One of a pair of powered door leaves closes the left half of a robot's upper compartment. Shut, it continues the robot's white outer skin: a column 380 mm wide, its rear face about 200 mm behind the centre, with 85 mm corner radii. It covers heights 532 to 881, from 1.5 mm beside the middle, where the other leaf meets it, round the corner to a soft edge 154 mm behind the centre.

It is carried by an upright metal bar, 40 mm wide and 8 mm thick, centred 115 mm from the middle, whose rear face lies 180 mm behind the centre. Screws come through the bar from inside. Someone may push on the free edge with 28 N, at which the drive slips. Shut, a latch holds the leaf, so nothing slips and someone may lean on it harder. Just inside the free edge lie the compartment's sill, 186 mm behind the centre at heights 549 to 552, and its top plate, 190 mm behind the centre at heights 866 to 872. We need 2,000 a year.

The leaf has to match a curved, glossy skin, so it is moulded in white ABS with a 3 mm wall that follows the column's surface. No screw may show, which suits fixing from inside.

The free edge overhangs the bar by about 93 mm. I add ten level ribs, 30 mm apart, which reach from the wall to the bar's face, some 16 mm deep. If one rib and its strip of wall took the whole 28 N, the 2.6 N m would cause about 19 MPa, roughly half of what ABS bears. An upright rib 7 mm from the middle joins them and keeps the meeting edge straight. Someone may lean on the latched leaf near the top or bottom rib, where the others help little: one rib alone would reach ABS's 40 MPa at about 59 N. So the upright rib runs on to heights 549 and 872, its tip cut back to 187 mm behind the centre at the sill and 191 mm at the top plate, and these take the push after about 1 mm. One rib bends about 1.5 mm under 28 N, so the leaf comes to rest before that rib bears even 19 MPa.

Eight bosses on four of the ribs take 4.2 mm tapping screws, in 3.35 mm holes. The ribs are 1.4 mm thick at the tip and about 1.7 at the root. That gives draft, and keeps the root thin enough beside a 3 mm wall not to sink visibly. The bosses need more to keep them from sinking: round their holes they are 2.8 mm thick at the foot, where 1.8 is about the most. So each boss's hole, and a ring 2 mm wide round its foot, go 0.8 mm into the leaf's wall, which leaves 2.2 mm there. The largest ball that fits into the plastic at the foot is then 3.1 mm across instead of 3.7, hardly more than the wall's own 3.

The model, in CadQuery:

```python
"""Upper left leaf."""

import math
import cadquery as cq

WALL = 3
SEAM = 0.5
COLUMN_ROWS = [
    (260, -188, 260, 188, 190, 85, 85, 85, 85),
    (275, -194, 275, 194, 190, 85, 85, 85, 85),
    (305, -197, 305, 197, 190, 85, 85, 85, 85),
    (882, -200, 882, 200, 190, 85, 85, 85, 85),
]
COLUMN_Z0 = COLUMN_ROWS[0][0]
COLUMN_Z1 = COLUMN_ROWS[-1][0]
DOOR_SEAM_X = -154
DOOR_GAP = 1.2
FLOOR_Z = 261
FLOOR_T = 6
FLOOR_TOP = FLOOR_Z + FLOOR_T
MID_TOP, HEAD_TOP = 514, 872
LEVELS = MID_TOP, HEAD_TOP
ARM_T = 3
ARM_LIFT = 3
ARM_TAB_X = -183
STILE_X = ARM_TAB_X + ARM_T
LEAF_SCREW_YS, RIB_PITCH, RIB_ROOT, RIB_TIP, EDGE_RIB_Y = (102, 122), 30, 1.8, 1.4, 7
LOWER_LEAF, UPPER_LEAF = (COLUMN_Z0, 530), (531.5, COLUMN_Z1 - 1)
FOOT_ARM_ZS = FLOOR_TOP + ARM_LIFT, MID_TOP + 21
HEAD_ARM_ZS = tuple(z + ARM_LIFT for z in LEVELS)
LEAF_RIBS = [
    [(foot + head + ARM_T) / 2 + (k - (count - 1) / 2) * RIB_PITCH for k in range(count)]
    for foot, head, count in zip(FOOT_ARM_ZS, HEAD_ARM_ZS, (7, 10))
]
LEAF_GAP = 3
SILL_ZS = FLOOR_TOP + 8, MID_TOP + 35  # undersides of the compartments' sills, which are 3 thick
SILL_REST_X, PLATE_REST_X = -187, -191  # the upright rib's tip, 1 behind the sill and the plate over the compartment
RELIEF, RELIEF_D = 0.8, 13  # sunk into the wall round each boss's foot, against sink marks


def lean(height, degrees):
    return height * math.tan(math.radians(degrees))


def quarter(start, corner, end):
    """A quarter of an ellipse, tangent to both legs of its corner, as a Bezier curve true to 0.001."""
    return cq.Edge.makeBezier(
        [
            start,
            start + (corner - start) * 0.4026,
            corner + (start + end - corner * 2) * 0.21612,
            end + (corner - end) * 0.4026,
            end,
        ]
    )


def ring(z0, x0, z1, x1, half, a0, b0, a1, b1):
    """A rectangle with elliptical corners on the plane that rises from z0 at x0 to z1 at x1."""

    def at(x, y):
        return cq.Vector(x, y, z0 + (z1 - z0) * (x - x0) / (x1 - x0))

    corners = [
        (at(x1, half - b1), at(x1, half), at(x1 - a1, half)),
        (at(x0 + a0, half), at(x0, half), at(x0, half - b0)),
        (at(x0, b0 - half), at(x0, -half), at(x0 + a0, -half)),
        (at(x1 - a1, -half), at(x1, -half), at(x1, b1 - half)),
    ]
    edges = []
    for corner, following in zip(corners, corners[1:] + corners[:1]):
        edges += [quarter(*corner), cq.Edge.makeLine(corner[2], following[0])]
    return cq.Wire.assembleEdges(edges)


def even(rows):
    """Rows at even steps, on curves that pass through the given ones without overshooting them."""
    steps = [max(math.dist(a[:2], b[:2]), math.dist(a[2:4], b[2:4])) for a, b in zip(rows, rows[1:])]
    rates = [[(v - u) / h for u, v in zip(a, b)] for a, b, h in zip(rows, rows[1:], steps)]
    between = [[2 * p * q / (p + q) if p * q > 0 else 0 for p, q in zip(a, b)] for a, b in zip(rates, rates[1:])]
    slopes, count, out = [rates[0], *between, rates[-1]], max(32, round(sum(steps) / 12)), []
    for i in range(count):
        s, k = i * sum(steps) / (count - 1), 0
        while k < len(steps) - 1 and s > steps[k]:
            s, k = s - steps[k], k + 1
        t, h = s / steps[k], steps[k]
        weights = (1 + 2 * t) * (1 - t) ** 2, t * t * (3 - 2 * t), t * (1 - t) ** 2 * h, t * t * (t - 1) * h
        columns = zip(rows[k], rows[k + 1], slopes[k], slopes[k + 1])
        out.append([sum(w * v for w, v in zip(weights, column)) for column in columns])
    return out


def sculpted(rows, wall=0):
    """The smooth solid through the rows; with a wall, the room inside it, which runs 1 past the open bottom."""
    rows, sections = even(rows), []
    for k, (z0, x0, z1, x1, half, a0, b0, a1, b1) in enumerate(rows):
        below, above = rows[max(k - 1, 0)], rows[min(k + 1, len(rows) - 1)]
        dz0, dx0, dz1, dx1, dy = (v - u for u, v in zip(below[:5], above[:5]))
        rear, front, side = math.atan2(dx0, dz0), math.atan2(-dx1, dz1), math.atan2(-dy, (dz0 + dz1) / 2)
        in0, in1, in_y = (wall * math.cos(angle) for angle in (rear, front, side))
        down0, down1 = (wall * math.sin(angle) if k else bool(wall) for angle in (rear, front))
        corners = a0 - in0, b0 - in_y, a1 - in1, b1 - in_y
        sections.append(ring(z0 - down0, x0 + in0, z1 - down1, x1 - in1, half - in_y, *corners))
    return cq.Solid.makeLoft(sections)


def cone(at, way, d, length, degrees):
    """A boss or a core pin: d across where it starts, and wider by the draft along its way."""
    return cq.Solid.makeCone(d / 2, d / 2 + lean(length, degrees), length, cq.Vector(*at), cq.Vector(*way))


BEHIND = (-1, 0, 0)


def column(wall=0):
    return cq.Workplane(obj=sculpted(COLUMN_ROWS, wall))


def column_wall(plan, z0, z1):
    """The part of the column's wall that lies in a polygon of the plan, between two heights."""
    return (
        cq.Workplane("XY", origin=(0, 0, z0))
        .polyline(plan)
        .close()
        .extrude(z1 - z0)
        .intersect(column())
        .cut(column(WALL))
    )


def door_seam(gap=0):
    """Two points of the seam behind a side skin, which leans the way that the leaf leaves."""
    return [(DOOR_SEAM_X - gap - 3, 150), (DOOR_SEAM_X - gap + 2, 200)]


def leaf_screws(level):
    """Where a left leaf is screwed to its stile, on four of its ribs, as (y, z)."""
    ribs = LEAF_RIBS[level]
    return [(y, z) for z in ribs[:: len(ribs) // 3] for y in LEAF_SCREW_YS]


def screw_cones(level, d, degrees):
    """A cone behind the stile's face at each of a leaf's screws."""
    return cq.Compound.makeCompound([cone((STILE_X, y, z), BEHIND, d, 30, degrees) for y, z in leaf_screws(level)])


def rib_section(at):
    """The drafted section of a leaf's rib, from the stile's face to the wall."""
    root = COLUMN_ROWS[-1][1]
    return [(STILE_X, at - RIB_TIP / 2), (STILE_X, at + RIB_TIP / 2), (root, at + RIB_ROOT / 2), (root, at - RIB_ROOT / 2)]


def left_leaf(level):
    """A door leaf, ribbed from its meeting edge to beyond the bosses for its stile."""
    (z0, z1), heights = (LOWER_LEAF, UPPER_LEAF)[level], LEAF_RIBS[level]
    sill, plate = SILL_ZS[level], LEVELS[level]

    ribs = cq.Workplane("XY", origin=(0, 0, sill)).polyline(rib_section(EDGE_RIB_Y)).close().extrude(plate - sill)
    for z in heights:
        ribs = ribs.union(
            cq.Workplane("XZ", origin=(0, EDGE_RIB_Y, 0)).polyline(rib_section(z)).close().extrude(-160)
        )
    # Its tip is cut back where it comes to rest on the sill and the plate, and 2 beyond them
    for x, low, high in ((SILL_REST_X, sill - 1, sill + 5), (PLATE_REST_X, plate - 8, plate + 1)):
        ribs = ribs.cut(cq.Workplane("XY", origin=(x, -300, low)).box(-170 - x, 600, high - low, centered=False))
    ribs = (
        ribs.union(screw_cones(level, 8.4, 0.6))
        .intersect(column(WALL / 2))
        .cut(screw_cones(level, 3.35, -0.5))
    )

    leaf = column_wall(
        [*door_seam(DOOR_GAP), (-220, 200), (-220, LEAF_GAP / 2), (-160, LEAF_GAP / 2)], z0 + SEAM, z1
    )
    # Relief in the wall, which ribs and bosses fill again, but not the holes and the rings round the bosses
    relief = cq.Workplane(obj=screw_cones(level, RELIEF_D, -0.6)).intersect(column(WALL - RELIEF))
    return leaf.cut(relief).union(ribs)


result = left_leaf(1)
```
